Each stator tooth needs an end piece that guides its coil, holds the coil's two terminal pins and carries a circuit board: 120,000 a year.

Datum: end face of the core, z = 0, with the tooth along x from the motor axis.
- Tooth: 11 mm wide. Slot liners, 0.25 thick, stand 2.5 mm out on both sides of it. A 2 mm hole in the core at x = 58 is free for location.
- Coil: 0.9 mm wire, x = 44.4 to 53.7, built up 4 mm.
- Pins: 1 mm across, 8.3 long, with a barbed shank, at x = 55, y = ±4, with tips at z = 12.8.
- Board: underside at z = 10, 1.6 thick, with a 1.6 mm hole at x = 55, y = 0. It must be held down there.
- Rotor: keep outside x = 42. Frame: beyond z = 4, keep inside radius 58.

The copper runs at 130 to 140 °C, and the pins are soldered in place.

Heat from winding and soldering calls for PPS-GF40, moulded.

The foot is 10.8 mm wide and 2.5 mm high, so it fits between the liners' ends. A 2.06 mm peg presses into the core's hole and holds the piece during winding. Above the foot, the saddle is 11.5 mm wide, flush with the liners, and its edges are rounded to 1.4 mm for the wire.

Two 1.5 mm cheeks keep the coil between x = 44.4 and 53.7. The inner one is 10 mm high, above the coil's 8 mm.

A block joined to the outer cheek takes the pins 3.5 mm deep, which puts their tips at z = 12.8. Between them a short neck rises to z = 10 and supports the board. A 1.5 mm stud passes through the board's hole, and its end is staked hot into a 2.6 mm head. The model shows it staked; the mould must make it straight, up to z = 13.7, or it won't pass the hole. The foot is cored from below to even the walls.

The model, in OpenSCAD:

```openscad
// Terminal insulator. The rear insulator: a block holds the coil's two pins, and a stud between them is hot-staked over the star board.

$fn = 96;
eps = 0.01;

LEAD_IN = 0.6;
TOOTH_W = 11;
PEG_AT = 58;  // in the yoke behind each tooth, where the flux parts
PEG_D = 2;
PEG_L = 2.5;
LINER_T = 0.25;
LINER_OVER = 2.5;
COIL_IN = 44.4;
COIL_OUT = 53.7;
SADDLE_H = 4;
SADDLE_R = 1.4;
CHEEK_T = 1.5;
INNER_CHEEK_W = 14.6;
OUTER_CHEEK_W = 19.5;
CHEEK_H = 10;
POST_T = 2.6;  // the rear insulators' block for two terminal pins and a stud
POST_W = 11;
POST_H = 8;
PIN_D = 1;
PIN_DEEP = 3.5;
PIN_SPREAD = 4;
PIN_AT = COIL_OUT + POST_T / 2;
STUD_D = 1.5;
STUD_HEAD_D = 2.6;
STUD_HEAD_H = 0.7;
BOARD_T = 1.6;

FOOT_START = COIL_IN - CHEEK_T;
FOOT_END = PEG_AT + PEG_D / 2 + 0.5;

staked = true;  // as fitted; false gives the piece as moulded, with a straight stud
proud = STUD_HEAD_H * pow(STUD_HEAD_D / STUD_D, 2);

// A block with rounded corners, whose sides lean in by the taper angle as it rises.
module drafted_block(length, width, r, h, taper) {
    hull()
        for (x = [-1, 1], y = [-1, 1])
            translate([x * (length / 2 - r), y * (width / 2 - r), 0])
                cylinder(r1 = r, r2 = r - h * tan(taper), h = h);
}

module saddle() {
    w = TOOTH_W / 2 + LINER_T;
    translate([COIL_IN - 0.5, 0, 0])
        rotate([90, 0, 90])
            linear_extrude(COIL_OUT - COIL_IN + 1)
                polygon(concat(
                    [[-w, LINER_OVER], [w, LINER_OVER]],
                    [for (i = [0:24]) let (a = i * 90 / 24)
                        [w - SADDLE_R + SADDLE_R * cos(a), SADDLE_H - SADDLE_R + SADDLE_R * sin(a)]],
                    [for (i = [0:24]) let (a = 90 + i * 90 / 24)
                        [-w + SADDLE_R + SADDLE_R * cos(a), SADDLE_H - SADDLE_R + SADDLE_R * sin(a)]]
                ));
}

module peg() {
    peg = PEG_D / 2 + 0.03;
    rotate_extrude()
        polygon([[0, eps], [peg, eps], [peg, LEAD_IN - PEG_L], [peg - 0.3, -PEG_L], [0, -PEG_L]]);
}

// Stands on the end of a tooth that lies on the +x axis, with its foot between the ends of two liners and its peg tight in the yoke.
module insulator(outer_h) {
    difference() {
        union() {
            translate([FOOT_START, -(TOOTH_W - 0.2) / 2, 0])
                cube([FOOT_END - FOOT_START, TOOTH_W - 0.2, LINER_OVER]);
            saddle();
            for (cheek = [[COIL_IN - CHEEK_T / 2, INNER_CHEEK_W, CHEEK_H],
                          [COIL_OUT + CHEEK_T / 2, OUTER_CHEEK_W, outer_h]])
                translate([cheek[0], 0, LINER_OVER])
                    drafted_block(CHEEK_T, cheek[1], 0.5, cheek[2] - LINER_OVER, 1);
        }
        translate([(COIL_IN + COIL_OUT) / 2, 0, -eps])
            drafted_block(COIL_OUT - COIL_IN - 0.5, TOOTH_W - 3.5, 1, LINER_OVER - 0.1 + eps, 2);
    }
    translate([PEG_AT, 0, 0])
        peg();
}

module stud() {
    translate([0, 0, POST_H])
        cylinder(r1 = POST_T / 2 - 0.12, r2 = POST_T / 2 - 0.16, h = CHEEK_H - POST_H);
    translate([0, 0, CHEEK_H - eps])
        cylinder(d = STUD_D, h = BOARD_T + eps + (staked ? eps : proud));
    if (staked)
        translate([0, 0, CHEEK_H + BOARD_T])
            cylinder(d = STUD_HEAD_D, h = STUD_HEAD_H);
}

difference() {
    union() {
        insulator(POST_H);
        translate([PIN_AT, 0, LINER_OVER])
            drafted_block(POST_T, POST_W, 0.5, POST_H - LINER_OVER, 1);
        translate([PIN_AT, 0, 0])
            stud();
    }
    for (side = [1, -1])
        translate([PIN_AT, side * PIN_SPREAD, POST_H - PIN_DEEP])
            cylinder(d = PIN_D, h = PIN_DEEP + eps);
}
```
